Users of a double-insulated 220 V hand tool change its carbon brushes from outside. A cap on each side closes the opening over the live brush holder. Distances are from the motor's axis, outward.
- Brush holder: brass, live, male M10 x 1 thread from 18.7 mm to its end at 24.7 mm.
- On that end lies the brush spring's contact plate, 5.5 mm square and 0.6 mm thick. The cap must press it down.
- Housing: a 13.4 mm round hole through the flank, whose outer surface is at 26.9 mm. Inside, a rib reaches out to 16.9 mm.
- The tool may be 65 mm across at most, with both caps on.
- No live metal may be within reach while the cap is on. It must not feed a flame from brush sparks.
- Opened and closed with an ordinary screwdriver; wiped with 70% ethanol.
- 10,000 a year, two for each tool.

Live brass ends close beneath the user's fingers here, so the cap must be an insulator throughout. I mould it in flame-retardant glass-filled nylon, which also holds an M10 x 1 thread. The thread is formed on an unscrewing core.

The cap is 13 mm across at its open end and 9.5 mm long. It clears the housing's hole by 0.2 mm all round and stands about 2.1 mm proud, which makes the tool 58 mm across.

The threaded hole is 5.8 mm deep. Its floor then lies 25.3 mm from the axis and meets the contact plate as the cap is tightened.

The screwdriver slot is 1.4 mm wide and 1.5 mm deep. Under it, 2.2 mm of solid nylon covers the live plate. The cap alone parts the user from live metal, and such reinforced insulation must be 2 mm thick on a 220 V hand tool. A cap 9 mm long would leave 1.7 mm under the same slot, which is 0.3 mm too little. The skirt reaches 7 mm below the housing's surface, and its wall is 1.5 mm thick. A path over the surface from finger to brass is therefore more than 8 mm long. A cap that ended at the surface would leave the brass open to the gap.

The part in FreeCAD (millimetres):

```python
"""Brush cap. z = 0 is its open end, 19.5 mm from the motor's axis; z points outward."""

import math
import FreeCAD as App
import Part
from FreeCAD import Vector

DRAFT = 0.6
TALL = 30
BRUSH_Y = 25.3
HOLDER_D = 10
CAP_D, CAP_Y, CAP_L = 13, 19.5, 9.5  # the length leaves 2.2 mm of insulation under the slot

lean = CAP_L * math.tan(math.radians(DRAFT))
cap = Part.makeCone(CAP_D / 2, CAP_D / 2 - lean, CAP_L)
rim = [e for e in cap.Edges if e.CenterOfMass.z > CAP_L - 0.01]
cap = cap.makeFillet(0.6, rim)
cap = cap.cut(Part.makeCylinder(HOLDER_D / 2, BRUSH_Y - CAP_Y))
slot_z = CAP_L - 1.5
cap = cap.cut(Part.makeBox(1.4, 9, TALL - slot_z, Vector(-1.4 / 2, -9 / 2, slot_z)))  # screwdriver slot

result = cap
Part.show(result)
```
